Design the carrier for an optical disc on a motor shaft that turns at 3,030 rpm. Heights are from the top of a circuit board with a 21 mm hole round the shaft. The shaft is 11.47 mm in diameter, with a flat 5.5 mm from its axis, and runs from a shoulder at −6.2 mm to its end at 0. The disc, 37 mm across with a 19 mm bore and 0.6 mm thick, must lie at 4 mm, adjustable by 0.5 mm either way, under a 1 mm clamping ring with four M2 screws on a 23.6 mm circle. The read head's nose stands 14.6 mm from the axis. The carrier also holds a 688 bearing (8 × 16 × 5 mm), whose lower face lies at 1 mm, to steady a slow 8 mm axle. It must lift off upward to free the board. A thin tool can reach in sideways below the board, which is 1.6 mm thick. 12,000 a year.

Disc, bearing and shaft must share one axis, so all their seats are on one turned piece of 6061-T6, light on a fast shaft.

The lower sleeve is 18.94 mm outside and passes the board's hole. Its 11.5 mm bore slides on the shaft, and its foot stands 0.5 mm above the shoulder, which leaves the downward setting free. An M2.5 set screw, 2 mm above the foot, bears on the shaft's flat below the board. It fixes height and angle together.

Above the board a 28 mm flange, 3 mm thick, carries the disc. It stays 0.6 mm clear of the read head and has four through M2 threads. Its underside is 1 mm above the board, so 0.5 mm remains at the lowest setting. A 2 mm spigot centres disc and clamping ring.

The bearing sits in a 16.02 mm seat, 5 mm deep, with retaining compound. A relief 0.6 mm deep below it keeps the inner ring from rubbing.

The model, in build123d:

```python
"""Small encoder hub. Its axis is z, upward; the circuit board's top lies at z = 26.6."""

import math
from collections import namedtuple
from build123d import *

WRIST_PITCH = 94.65
PITCH = {1.6: 0.35, 2: 0.4, 2.5: 0.45, 3: 0.5, 4: 0.7, 6: 1, 8: 1.25}
PILOT_PLAY = 0.06
SEAT_PLAY = 0.02  # H7, with retaining compound
EDGE = 0.3  # broken edges
SPIGOT_L = 6
END_PLATE_T = 4
AXLE_STOP_T = 0.7
NOSE_GAP = 0.7
BOARD_POST, COVER_POST = 15, 14
BOARD_T, COVER_T = 1.6, 1.5
STAR_T = 1.5
CLUTCH_LIFT, CLUTCH_L, CLUTCH_WASHER_T, CLUTCH_SPRING_L, SHAFT_FLAT = 0.4, 10, 1.2, 2.2, 0.25
STAR_LIFT = CLUTCH_LIFT + 2 * CLUTCH_WASHER_T + CLUTCH_SPRING_L
PIN_COLLAR_D = 10.4
DISC_LIFT = 4
HUB_FLANGE_T = 3
HUB_SETTING = 0.5
HUB_SCREW = (2.5, 3)
HUB_SCREW_LIFT = 2
HEAD = (16, 24, 10)
HEAD_LAP = 3.9
BRACKET_W = 7
SLIDE_LAP = 1.5
SLIDE_PLAY = 0.4
SLIDE_COLLAR_T, SLIDE_SPARE = 1, 0.2
Socket = namedtuple("Socket", "size rows poles pitch drill")
BEARINGS = {688: (8, 16, 5), 6802: (15, 24, 5), 6805: (25, 37, 7), 6806: (30, 42, 7)}


class Joint:
    """A joint module. Its axis is z, with the lid above and the output below; the side port looks along x."""

    def __init__(j):
        j.body_r, j.port_r, j.stator_r = j.body_d / 2, j.port_d / 2, j.stator_d / 2
        j.spline_z = j.face_z + j.flange_t
        j.spanner_gap = j.spanner_lane + SLIDE_COLLAR_T
        j.mouth_z = j.spline_z + j.spanner_gap
        j.seat_z = j.spline_z + j.gear_l
        j.floor_z = j.seat_z + j.bulkhead_t
        j.front_z = j.seat_z + 1.5
        j.front_top = j.front_z + BEARINGS[j.front][2]
        j.stator_z = j.front_top + 2.65
        j.rear_z = j.stator_z + j.stack_l + 3.5
        j.plate_z = j.rear_z + BEARINGS[j.rear][2] + 2
        j.deck_z = j.plate_z - END_PLATE_T
        j.clutch_z = j.plate_z + CLUTCH_LIFT
        j.star_z = j.plate_z + STAR_LIFT
        j.clip_top = j.star_z + STAR_T + CLUTCH_WASHER_T + j.clutch_clip[1]
        j.hub_z = j.clutch_z + CLUTCH_L + HUB_SETTING
        j.board_z = j.plate_z + BOARD_POST
        j.board_top = j.board_z + BOARD_T
        j.disc_z = j.board_top + DISC_LIFT
        j.steady_z = j.disc_z - HUB_FLANGE_T
        j.cover_z = j.board_top + COVER_POST
        j.cover_top = j.cover_z + COVER_T
        j.axle_z = j.face_z - SPIGOT_L + AXLE_STOP_T
        j.axle_l = j.cover_top - j.axle_z
        j.nose_z = j.spline_z + NOSE_GAP
        j.cam_z = j.spline_z + 4
        j.key_z = j.cam_z + j.cam_l / 2
        j.lead_z = j.stator_z + j.stack_l + j.winding_h / 2
        j.sleeve_r = j.stator_r + j.sleeve_t
        j.slide_d = j.slide_bore - SLIDE_PLAY
        j.slide_l = j.spanner_gap + SLIDE_LAP
        j.slide_room = j.spanner_lane + SLIDE_LAP + SLIDE_SPARE
        j.star_r = j.pin_r - PIN_COLLAR_D / 2 + j.pin_catch
        j.flat_x = j.hub_seat / 2 - SHAFT_FLAT
        j.disc_pcd = j.hub_d + 4.6
        j.hub_flange_d = j.hub_d + 9
        j.head_r = j.disc_d / 2 - HEAD_LAP
        j.bracket_r = j.head_r + HEAD[0] - BRACKET_W / 2
        j.reader_r = j.magnet_d / 2 - 3.5
        j.gear_angles = [(k + 0.5) * 360 / j.gear_screws for k in range(j.gear_screws)]
        j.spline_angles = [(k + 0.5) * 360 / j.spline_screws for k in range(j.spline_screws)]


class SmallJoint(Joint):
    name = "Small"
    body_d, port_d, port_x, wall = 76, 74.4, 45, 2.5
    face_z = port_x - WRIST_PITCH
    rim_z, rim_slant, lid_lap = 27.5, 19, 0.8
    lid_top, crown_x, crown_r, lid_taper, lid_round, lid_wall = 57, 5, 400, 5.5, 7, 1.8
    post_r, post_angles = 29, (60, 180, 300)
    flange_d, flange_t, slide_bore = 75.4, 2.5, 72.7
    spanner_lane = 4.5  # for a standard open spanner, 5.5 across flats and 3.5 thick; the flat ring is as wide
    screw, coupling_pcd, coupling_screw_l, washer, keyhole_d, twist = 3, 63.5, 8, (6, 0.5), 6.8, 17
    coupling_angles = [22.5 + 45 * k for k in range(8)]
    pilot_d, web_t, align_r, align_l = 56, 3.5, 35.4, 10
    gear_d, gear_l, gear_step, gear_pcd, gear_screws, gear_screw_l = 70, 23.5, 7, 64, 8, 22  # size 14 hat gear
    gear_screw = "Button screw"  # its low head stays out of the spanner's lane
    spline_d, spline_pcd, spline_screws, spline_screw_l, teeth_d, teeth_l, seal = 50, 44, 8, 8, 36, 6, (56, 3)
    hat_o_ring, spline_o_ring = (53, 1), (37, 1)  # bore and cord
    cam_bore, cam_l, key, key_depth, circlip = 14, 12, (2, 8), 1.2, (13.4, 1, 1.1)
    bulkhead_t, sleeve_t, front, rear, steady, bearing_grip = 3, 2.3, 6802, 6802, 688, 0.01  # k5 seats
    stator_d, stack_l, winding_h, winding_rim, air_d, rotor_bore, phase_d = 50, 14, 4, 1.6, 35, 26, 1.4
    shaft_bore, input_seal_d, hub_seat, axle_d, axle_wall = 9, 12, 11.5, 8, 0.8
    clutch_seat, clutch_d, clutch_clip, clutch_free, clutch_newtons = 13, 19, (12.4, 1, 1.1), 3.2, 90  # slips at 29 N m of the joint, 18 if oily
    hub_d, disc_d, magnet_d, head_angle, reader_angle = 19, 37, 18, 115, 204
    pin_r, solenoid_r, pin_angle, pin_catch, guide_core_w, guide_core_angle = 29.3, 28.5, 240, 1.4, 2.5, 240
    star_arms, star_widths = 4, (5.6, 4.2, 3)  # from root to tip
    lid_posts, cover_r = (6, 6, 6), 24.5
    rib_angles, wall_ribs = (157.5, 202.5), (112.5,)
    board_r, board_flat, board_w, wire_x, phase_y, power_d = 33.8, 31, 70, 32.7, -7, 1.6
    power, motor = Socket((4.5, 8, 12), 1, 2, 3, 1.1), Socket((4.5, 12.6, 12), 1, 3, 3, 1.1)
    power_at, bus_at, motor_at = (23, 11.5), (23, 0), (20, -14)


SMALL = SmallJoint()
SQUARE = (45, 135, 225, 315)
UP = (Align.CENTER, Align.CENTER, Align.MIN)
CUT = Mode.SUBTRACT
Drilling = namedtuple("Drilling", "at along d depth tap tap_depth", defaults=(0, 0))
X_IN = (-1, 0, 0)
Z_DOWN = (0, 0, -1)


def polar(r, angle, z=0.0):
    return (r * math.cos(math.radians(angle)), r * math.sin(math.radians(angle)), z)


def drill(holes):
    """Cuts a table of holes into the piece in hand; threads stand at their major diameter."""
    sizes = {}
    for h in holes:
        for size in [(h.d, h.depth)] + [(h.tap, h.tap_depth)] * bool(h.tap):
            sizes.setdefault(size, []).append(Plane(h.at, z_dir=h.along))
    for (d, depth), mouths in sizes.items():
        with Locations(*mouths):
            Cylinder(d / 2, depth, align=UP, mode=CUT)


def chamfered(profile):
    """The corners (r, z) of a profile; a third number chamfers that corner."""
    out = []
    for k, p in enumerate(profile):
        here = Vector(p[:2])
        ways = [(Vector(q[:2]) - here).normalized() * p[2] for q in (profile[k - 1], profile[(k + 1) % len(profile)])] if len(p) > 2 else [Vector()]
        out += [((here + way).X, (here + way).Y) for way in ways]
    return out


def half_section(profile, cast=False):
    """The sketch of a round piece; on a casting a corner's third number is a radius."""
    with BuildSketch(Plane.XZ) as sketch:
        with BuildLine():
            Polyline([p[:2] for p in profile] if cast else chamfered(profile), close=True)
        make_face()
        for r, z, radius in [p for p in profile if cast and len(p) > 2]:
            fillet(sketch.vertices().sort_by_distance((r, z, 0))[0], radius)
    return sketch.sketch


def encoder_hub_profile(j):
    _, outer, width = BEARINGS[j.steady]
    hub, flange, top = (j.hub_d - PILOT_PLAY) / 2, j.hub_flange_d / 2, j.steady_z + width
    seat, way = (outer + SEAT_PLAY) / 2, outer / 2 - 1.3
    return [(j.hub_seat / 2, j.hub_z, EDGE), (hub, j.hub_z, EDGE), (hub, j.steady_z), (flange, j.steady_z, EDGE), (flange, j.disc_z, EDGE), (hub, j.disc_z),
            (hub, top, EDGE), (seat, top, EDGE), (seat, j.steady_z), (way, j.steady_z), (way, j.steady_z - 0.6), (j.hub_seat / 2, j.steady_z - 0.6)]


def hub_threads(j):
    return [Drilling(polar(j.disc_pcd / 2, a, j.disc_z), Z_DOWN, 2 - PITCH[2], HUB_FLANGE_T, 2, HUB_FLANGE_T) for a in SQUARE]


def hub_set_thread(j):
    m, wall = HUB_SCREW[0], (j.hub_d - j.hub_seat) / 2 + 0.5
    return [Drilling((j.hub_d / 2, 0, j.hub_z + HUB_SCREW_LIFT), X_IN, m - PITCH[m], wall, m, wall)]


j = SMALL

with BuildPart() as hub:
    revolve(half_section(encoder_hub_profile(j)), Axis.Z)
    drill(hub_threads(j) + hub_set_thread(j))

result = hub.part
```
